- Needed: 560 a year, for the road wheels of a tracked robot.
- Job: a standing axle between two frame plates. The wheel turns on it.
- Datum: the middle of the axle.
- Frame: the plates' inner faces are nominally 95 mm to each side. They are 10 mm thick, with a 13.5 mm hole on the axis for an M12 × 30 screw. The frame is welded, so the gap varies a little.
- Bearings: two of 25 mm bore and 17 mm width, inner faces 60 mm from the middle.
- Outside each bearing sits a loose 18 mm long seal collar of 25 mm bore. It must be held against the bearing.
- Load: 9.3 kN on the wheel, shared by both bearings.
- Mud and water reach the ends.

Treat the axle as a beam resting at the plates. Each bearing puts 4.65 kN on it, 26.5 mm from the plate, which makes 123 Nm. On a 25 mm journal, less the end of the screw's core hole, that is about 83 MPa. C45 carries this without heat treatment.

The middle is 32 mm thick over 120 mm, so its shoulders set both bearings. Each journal is 35 mm long: 17 for the bearing and 18 for the collar. The collar ends flush with the axle, so the plates hold the stack in place. An M12 thread 24 mm deep in each end takes the 20 mm of screw that passes the plate.

It is turned from bar and blackened. The length is 190 mm, and the ends are faced to suit the actual frame, because a welded gap is never exact. Each collar must be shortened by as much as its end of the axle, or it stands proud and keeps the axle off the plate. Where the gap is over 190 mm, the axle as drawn is too short: shim washers of 13.5 mm bore and 35 mm outside diameter must then fill the rest between ends and plates, so that they press on axle and collar alike.

CAD program (OpenSCAD, mm):

```openscad
// Roller axle.

$fn = 96;

SIDES = [-1, 1];  // the axle's two ends, along z
PITCH = 1.75;  // M12
LEAD_IN = 1;
ROLLER_W = 170;
ROLLER_BEARING = [25, 62, 17];
ROLLER_SEAL = [35, 62, 7];  // DIN 3760 AS; the roller is packed with grease between its two
ROLLER_SEAT = ROLLER_W / 2 - ROLLER_SEAL[2] - LEAD_IN - ROLLER_BEARING[2];
FRAME_GAP = 190;
eps = 0.01;

// Blind tapped hole, down from z = 0: the thread at its major diameter, and the core hole three pitches deeper.
module tapped(d, depth) {
    core = d - PITCH;
    deep = depth + 3 * PITCH;
    rotate_extrude()
        polygon([
            [0, eps], [d / 2, eps], [d / 2, -depth], [core / 2, -depth],
            [core / 2, -deep], [0, -deep - core / 2 / tan(70)]
        ]);
}

// The corners of a section, and their mirror image below z = 0.
function both_ends(half) = concat(
    half,
    [for (k = [len(half) - 1 : -1 : 0]) [half[k][0], -half[k][1]]]
);

module roller_axle() {  // faced to suit the welded frame
    end = FRAME_GAP / 2;
    journal = ROLLER_BEARING[0];
    difference() {
        rotate_extrude()
            polygon(both_ends([
                [0, end],
                [journal / 2 - LEAD_IN, end],
                [journal / 2, end - LEAD_IN],
                [journal / 2, ROLLER_SEAT],
                [(journal + 7) / 2, ROLLER_SEAT]
            ]));
        for (s = SIDES)
            translate([0, 0, s * end])
                rotate([s < 0 ? 180 : 0, 0, 0])
                    tapped(12, 24);
    }
}

roller_axle();
```
